- Carries a rover's battery and electronics, and braces the frame's front bar against the arm's rearward push, about 600 N.
- Frame from above (x forward, y left): outside x −245 to 205, y ±230. Bars are 20 wide, tops level; 20 × 20 posts rise at the corners.
- M4 nuts in the bars: x −170, −20, 130 at y ±220; x −235, −10 at y ±90; x 195 at y ±30, ±90.
- Battery clamps (pack 3.1 kg): M4 screws from above, x −132, 72, y ±40.
- Circuit board on M3 posts: x 96, 176 at y ±78; x 125 at y ±22.5.
- Ten units, 1.4 kg together, M4 threads underneath. x at y: −207, −113 at −140; −204.5, −125.5 at 140; −84, −26 at 145; 13, 43, 68, 92 at 150; 118, 162 at 140; 115, 165 at −135; 18, 72 at −125; −46, −26 at −175; −212, −168 at −10.
- Cable grommet, 16 mm, at (−60, 88).
- Two a year.

The piece is a flat plate with 45 holes, and two a year pay for no tool. Laser cutting puts every hole in place in one go.

5052-H32 at 1.5 mm weighs about 0.8 kg. The arm's push lies in the sheet's own plane and enters through four screws on the front bar, 150 N each, so the thin sheet is enough. The units weigh little and stand on its upper face, each on two screws from below through 4.5 mm holes. The board's posts get 3.4 mm holes.

The battery's screws come from above, and nobody can hold a nut under the rover in the field. Those four holes are 5.4 mm, for self-clinching M4 nuts pressed in from below.

The outline stays 0.5 mm inside the frame. Its corners are notched, 1 mm clear of the posts.

The model, in build123d:

```python
"""Floor."""

from collections import namedtuple
from functools import cache
from build123d import *

X, Y, Z = Vector(1, 0, 0), Vector(0, 1, 0), Vector(0, 0, 1)
CUT = Mode.SUBTRACT
BOTH = (1, -1)


def grid(xs, ys, zs):
    """Every point with one of these x, y and z."""
    xs, ys, zs = (v if isinstance(v, (tuple, list)) else (v,) for v in (xs, ys, zs))
    return [(x, y, z) for x in xs for y in ys for z in zs]


def pair(size):
    return size, -size


def moved(points, by):
    return [Vector(p) + by for p in points]


def aim(at, z, x=None):
    """The place at a point whose z (and x) axis points that way."""
    return Plane(origin=Vector(at), z_dir=z, x_dir=x).location


CLEAR = {2.5: 2.9, 3: 3.4, 4: 4.5, 5: 5.5, 6: 6.6, 8: 9, 10: 11}  # clearance holes
Section = namedtuple("Section", "side mouth lip room shoulder depth floor port")
SLOT_6 = Section(20, 6.2, 1.8, 11, 3.4, 6.5, 4.8, 4.2)  # profile 20 x 20, slot 6
BAR = SLOT_6.side
CLINCH_HOLE = 5.4  # self-clinching nuts M4
REAR = -245
FRONT = 205
SIDE = 230
BELLY = 338
SKIN = 1.5
RAIL_Y = SIDE - BAR / 2
REAR_X, FRONT_X = REAR + BAR / 2, FRONT - BAR / 2
MIDDLE_X = -10  # a cross rail under the battery
FLOOR_SEATS = grid((-170, -20, 130), pair(RAIL_Y), BELLY + BAR)
FLOOR_CROSS_SEATS = grid((REAR_X, MIDDLE_X), pair(90), BELLY + BAR) + grid(FRONT_X, (-90, -30, 30, 90), BELLY + BAR)
FLOOR_GROMMET = (-60, 88)
GROMMET_HOLE = 16
UNITS = {"Computer": (-160, -140, 110, 105, 50), "Network switch": (-165, 140, 95, 60, 25), "Converter 12 V": (-55, 145, 74, 74, 32),
         "Converter 5 V": (28, 150, 46, 32, 18), "Beacon driver": (80, 150, 40, 28, 14), "CAN interface": (140, 140, 60, 40, 18), "Contactor": (140, -135, 66, 44, 58),
         "Main fuse": (45, -125, 70, 30, 25), "Inertial unit": (-36, -175, 36, 30, 14), "Shuttle driver": (-190, -10, 60, 40, 18)}
BATTERY_X = -30
BATTERY = (180, 130, 72)
CLAMP_BOLTS = grid(BATTERY[0] / 2 + 12, pair(40), 0)
BOARD_X = 136
BOARD = (90, 166)
BOARD_HOLES = grid(pair(BOARD[0] / 2 - 5), pair(BOARD[1] / 2 - 5), 0) + grid(-11, pair(22.5), 0)  # the middle two take the push on plugs and fuses


def sketch_plane(axis, at):
    """The plane across an axis: x (with y, z), y (with x, z) or z (with x, y)."""
    return {"x": Plane.YZ.offset(at), "y": Plane.XZ.offset(-at), "z": Plane.XY.offset(at)}[axis]


def outline(corners, plane=Plane.XY):
    """A closed sketch through corners (u, v), or (u, v, radius) where they are rounded."""
    with BuildSketch(plane) as sketch:
        with BuildLine():
            Polyline(*[c[:2] for c in corners], close=True)
        make_face()
        for u, v, radius in (c for c in corners if len(c) == 3 and c[2]):
            fillet(sketch.vertices().sort_by_distance((u, v, 0))[0], radius)
    return sketch.sketch


def prism(axis, start, end, corners, mode=Mode.ADD):
    """Extrudes an outline along an axis."""
    extrude(outline(corners, sketch_plane(axis, start)), end - start, dir={"x": X, "y": Y, "z": Z}[axis], mode=mode)


def rectangle(u0, u1, v0, v1, radius=0):
    return [(u0, v0, radius), (u1, v0, radius), (u1, v1, radius), (u0, v1, radius)]


def bosses(d, length, starts, way=Z, mode=Mode.ADD):
    with Locations(*[aim(p, way) for p in starts]):
        Cylinder(d / 2, length, align=(Align.CENTER, Align.CENTER, Align.MIN), mode=mode)


def holes(d, depth, mouths, way=Z):
    bosses(d, depth, mouths, way, CUT)


def unit_screws(name):
    return grid(pair(UNITS[name][2] / 2 - 8), 0, 0)


def battery_bolts():
    return [(BATTERY_X + s * x, y, 0) for x, y, _ in CLAMP_BOLTS for s in BOTH]


@cache
def make_floor():
    inside = SIDE - BAR - 1
    with BuildPart() as floor:
        prism("z", 0, SKIN, rectangle(REAR + 0.5, FRONT - 0.5, -inside, inside))
        prism("z", 0, SKIN, rectangle(REAR + BAR + 1, FRONT - BAR - 1, 0.5 - SIDE, SIDE - 0.5))
        holes(CLEAR[4], SKIN, [(x, y, 0) for x, y, _ in FLOOR_SEATS + FLOOR_CROSS_SEATS])
        holes(CLINCH_HOLE, SKIN, battery_bolts())
        holes(CLEAR[4], SKIN, [p for name, (x, y, *_) in UNITS.items() for p in moved(unit_screws(name), Vector(x, y))])
        holes(CLEAR[3], SKIN, moved(BOARD_HOLES, X * BOARD_X))
        holes(GROMMET_HOLE, SKIN, [(*FLOOR_GROMMET, 0)])
    return floor.part


result = make_floor()
```
